Eight of these in each robot join its thin plastic skirt to the steel deck, so 800 are needed a year. The skirt's inner face is upright here and gently curved, with a radius of 997 mm, and it rises 39 mm above the deck. The deck is 3 mm thick. An M4 screw with a flanged head comes up through it, 19 mm in from the skirt's face, in a 6 mm hole that lets the skirt be shifted to its seams before tightening. If the robot drives against an obstacle, its wheels can push with about 190 N, and one block may have to take all of that. The screw must hold through repeated removal.

Because the screw floats in a 6 mm hole, an ordinary insert would have little deck under it, and tightening would draw it out of the plastic. I use a heat-set M4 insert with a 9 mm flange, sunk flush in the underside. The flange spans the hole, so the screw clamps the deck between metal faces.

The block is 30 mm wide, 14 high and 26 deep. That puts the insert 19 mm in from the skirt and leaves 3 mm of plastic above its 11 mm hole. The outer face follows the 997 mm curve, for an even film of adhesive. Its 30 × 14 mm carry the 190 N push at 0.45 MPa.

I have it sintered in PA12: the curved face and the stepped hole come straight from the machine, and 800 small blocks a year pack well into shared builds.

The part in CadQuery (millimetres):

```python
"""Skirt block."""

import cadquery as cq

CROWN_R = 1000
SHELL = 3
FLANGED, INSERT_FLANGE = {4: (5.6, 9, 9)}, 1  # heat-set inserts: hole, length and a flange that spans the floating hole, so that the screw clamps only metal

SKIRT_BLOCK = (30, 14, 26)
SKIRT_SCREW = 19


def make_skirt_block():
    """Bonded inside the skirt, whose face is at z = 0 in the middle; it lies on the deck at y = 0, and y is up"""
    w, h, deep = SKIRT_BLOCK
    hole, length, flange = FLANGED[4]
    crown = cq.Workplane("XZ").moveTo(0, SHELL - CROWN_R).circle(CROWN_R - SHELL).extrude(-h)
    return (
        cq.Workplane("XZ")
        .moveTo(0, -deep / 2)
        .rect(w, deep)
        .extrude(-h)
        .intersect(crown)
        # The hole for a flanged insert, with a recess that lets its flange lie flush.
        .pushPoints([(0, -SKIRT_SCREW)])
        .cboreHole(hole, flange + 0.4, INSERT_FLANGE, length + 2)
    )


result = make_skirt_block()
```
